This part forms the two sides and back of a food chamber kept at 5 °C, washed with wet cloths and touched by acidic toppings. Cooling tube, 8 mm in diameter, is fixed to its outside and runs round all three sides, so heat must pass through it easily.

Datums are the cabinet's middle (x), front (y) and floor (z). The chamber's floor joins it at z = 340, the roof lies on its upper edge at z = 798.8, and the door frame meets it at y = 2.8. The outer skins' inner faces are at x = ±449.2 and y = 638.6, with at least 30 mm of foam between. Pans and shelves need 820 mm of clear width. Shelf uprights are attached to the sides at y = 76 and 562, and each may carry 100 N when a shelf is drawn out. A fan duct hangs on the back from four M5 rivet nuts with 7 mm shanks, at x = ±73, z = 420 and 660. We build 2,000 cabinets a year.

Stainless 304 stands the acids and washing. The sheet is 0.6 mm: heat crosses it easily, and the foam behind it carries the shelf loads.

One strip folded to a U gives both sides and the back without a vertical seam. It is 830 mm wide inside, and leaves 33.6 mm for foam at the sides and 33 mm at the back.

The two rear corners have an inside radius of 12 mm. A cloth reaches into them, and the cooling tube can follow the outside at a centreline radius of 16.6 mm, about twice its diameter, without leaving the wall.

The upper and lower edges are straight cuts at z = 798.8 and 340, for the roof to lie on and for the floor's weld seam. Four 7 mm holes in the back take the duct's rivet nuts. They are laser cut in the flat sheet, far from the bends.

The model, in CadQuery:

```python
"""Liner wall."""

import cadquery as cq

LINER_T = 0.6
SKIN_T = 0.8
DECK_T = 1.2
INSERT_HOLE, INSERT_HEAD, INSERT_L = 7, 1, 13  # M5 rivet nuts in thin walls
HALF = 450
DEPTH = 640
TOP = 840
WALL = 35
COVE = 12
BODY_TOP = TOP - DECK_T
IN_X, IN_Y, FLOOR = HALF - WALL, DEPTH - WALL, 340  # the chamber
BREAK_T, BREAK_DEEP = 2, 40  # thermal break round the opening
CEILING = BODY_TOP - BREAK_DEEP
LINER_FRONT = SKIN_T + BREAK_T
DUCT_X = 63
DUCT_BACK = IN_Y - INSERT_HEAD
DUCT_FOOT = 18
DUCT_SCREWS = [(s * (DUCT_X + DUCT_FOOT / 2 + 1), z) for s in (-1, 1) for z in (420, 660)]


def coved_block(x, y, radius):
    """A block from the liner's front to y, with its upright back edges rounded."""
    return (
        cq.Workplane("XY", origin=(0, LINER_FRONT, FLOOR))
        .box(2 * x, y - LINER_FRONT, CEILING - FLOOR, centered=(True, False, False))
        .edges("|Z and >Y")
        .fillet(radius)
    )


x, y = IN_X + LINER_T, IN_Y + LINER_T
duct_holes = (
    cq.Workplane("XZ", origin=(0, DUCT_BACK, 0))
    .pushPoints(DUCT_SCREWS)
    .circle(INSERT_HOLE / 2)
    .extrude(-INSERT_L)
)
wall = coved_block(x, y, COVE + LINER_T).cut(coved_block(IN_X, IN_Y, COVE)).cut(duct_holes)

result = wall
```
